This plate carries a vacuum chamber on top of an instrument console. Datum: the chamber's axis, x rearward.

Four posts stand below at x -92 and x 135, y ±55, each with an M5 thread in its top. The chamber's base, 170 across, sits above on a thin deck sheet that lies flat on your plate; M5 screws on a 150 circle, at 45 degrees, enter the base from below. Drives hang from the base through your plate, the farthest a 38 mm flange centred at x 42. Three grommets for 20 mm holes in 6 mm plate sit at x 105, y 0 and ±24.

Load: 14 kg, plus 260 N m about the y axis for 2 ms if a pump rotor seizes. Stay within 160 mm of width. Dry laboratory air. 150 a year.

The grommets fix the thickness at 6 mm, so the question is whether 6 mm is strong enough. The seizing rotor decides it. 260 N m over the 227 mm between the posts is 1.15 kN at each end. The rear posts are 82 mm from the collar screws, where the holes leave 65 mm of width: 1,150 × 82/(65 × 6²/6) = 242 MPa, about where 6061-T6 yields. The chamber's inertia takes part of so short a jolt, and I accept that the plate must be checked after a seizure.

The plate is milled from flat stock, 255 × 140 mm with 5 mm corners. A 124 mm hole passes the drives: the farthest flange reaches 61 mm from the axis and the hole's edge is at 62. Between that hole and the 5.5 mm collar holes, 10 mm of metal remain.

The post holes are countersunk to 11.2 mm, so that their screws lie flush under the deck sheet.

The model, in CadQuery:

```python
"""Sub plate."""

import cadquery as cq

BOTH = (1, -1)
CLEAR = {3: 3.4, 4: 4.5, 5: 5.5, 8: 8.5}

SUB_PLATE_X, SUB_PLATE_W, SUB_PLATE_T = (-105, 150), 140, 6
DECK_HOLE = 124
LOOM_HOLE = 20
LOOM_X = 105
LOOM_Y = 24
LOOMS = [(LOOM_X, j * LOOM_Y) for j in (1, 0, -1)]  # high voltage and earth; the head's cooling and the interlock; turbo drive
DECK_POSTS, POST_COUNTERSINK = [(x, j * 55) for x in (-92, 135) for j in BOTH], 11.2
COLLAR_SCREWS = 150

result = (
    cq.Workplane("XY")
    .box(SUB_PLATE_X[1] - SUB_PLATE_X[0], SUB_PLATE_W, SUB_PLATE_T, centered=(False, True, False))
    .translate((SUB_PLATE_X[0], 0, 0))
    .edges("|Z")
    .fillet(5)
    .copyWorkplane(cq.Workplane("XY", origin=(0, 0, SUB_PLATE_T)))
    .pushPoints([(0, 0)])
    .hole(DECK_HOLE)
    .pushPoints(LOOMS)
    .hole(LOOM_HOLE)
    .polarArray(COLLAR_SCREWS / 2, 45, 360, 4)
    .hole(CLEAR[5])
    .pushPoints(DECK_POSTS)
    .cskHole(CLEAR[5], POST_COUNTERSINK, 90)
)
```
